- Closes the outer side of a robot's shoulder gear, keeps its grease in and coolant mist out.
- Datum: the gear housing's flat outer face, on the joint's axis. The housing is 110 mm across and lies in a 110 mm bore, whose mouth is 11 mm further out.
- The twelve M4 screws that hold the gear, on a 102 mm circle, also pass through this part. Their heads are 7 mm across. The joint's peak torque is 175 N m, so the clamping must not relax.
- Seal: an O-ring of 86 x 2 mm on the housing's face.
- For service, a 4 mm key must reach an M5 screw on the axis inside the gear, without removing this part. A bought M12 x 1.5 screw plug, 8 mm long and coated with sealant, closes that way.
- The outside is visible.
- 200 per year.

Because the gear's own screws clamp through this part, it has to be metal: plastic would creep and let them relax. I turn it from 6061, drill it and paint its outside. The underside and the seats under the screw heads are masked and stay bare, because paint there would creep too. So are the flange's rim, where paint could fill the 0.1 mm gap to the bore, and the M12 thread, which it would clog.

The flange is 109.8 mm across, an easy fit in the 110 mm bore, and 8 mm thick. It lies metal to metal on the housing under all twelve screws. Inside their circle a step 90.4 mm across and 1.5 mm deep takes the O-ring, which is squeezed from 2 to 1.5 mm.

The raised centre is 93 mm across, which leaves 1 mm beside the screw heads, and it tapers to 87 mm at the top. Its end wall is 8 mm thick, as long as the plug's thread, so the plug sits flush. The M12 hole passes the key and the M5 screw's 8.5 mm head.

Behind that wall I hollow the part to 72 mm across, which saves about 80 g. The total height is 17 mm.

The model, in FreeCAD:

```python
"""J2 cap."""

import math

import FreeCAD as App
import Part
from FreeCAD import Vector

CLEAR = {2.5: 2.9, 3: 3.4, 4: 4.5, 5: 5.5, 6: 6.6, 8: 9}


def ring(circle, count, start=None):
    """Places on a bolt circle; without a start they straddle the x axis."""
    start = 180 / count if start is None else start
    return [(circle / 2 * math.cos(a), circle / 2 * math.sin(a)) for a in (math.radians(start + 360 * k / count) for k in range(count))]


def turned(profile):
    """A solid of revolution from (diameter, height) corners."""
    points = [Vector(d / 2, 0, z) for d, z in profile]
    face = Part.Face(Part.makePolygon(points + points[:1]))
    return face.revolve(Vector(0, 0, 0), Vector(0, 0, 1), 360)


J2_FLANGE, J2_RING = 110, (102, 12, 4)  # ring: circle, count, size
J2_CAP_SEAT, J2_CAP_TOP, J2_CAP_PLUG = 8, 17, (12, 8)


def j2_cap():
    """A key reaches the motor shaft's screw through its plugged centre."""
    seat, top, (plug, floor) = J2_CAP_SEAT, J2_CAP_TOP, J2_CAP_PLUG
    circle, count, size = J2_RING
    d = J2_FLANGE - 0.2
    outside = [(d - 1, 0), (d, 0.5), (d, seat - 0.5), (d - 1, seat), (93, seat), (93, top - 3), (87, top)]
    bore = [(90.4, 0), (90.4, 1.5), (72, 1.5), (72, top - floor), (plug, top - floor), (plug, top)]
    blank = turned(outside + bore[::-1])
    holes = [Part.makeCylinder(CLEAR[size] / 2, seat + 1, Vector(x, y, -0.5)) for x, y in ring(circle, count)]
    return blank.cut(holes)


result = j2_cap()
Part.show(result)
```
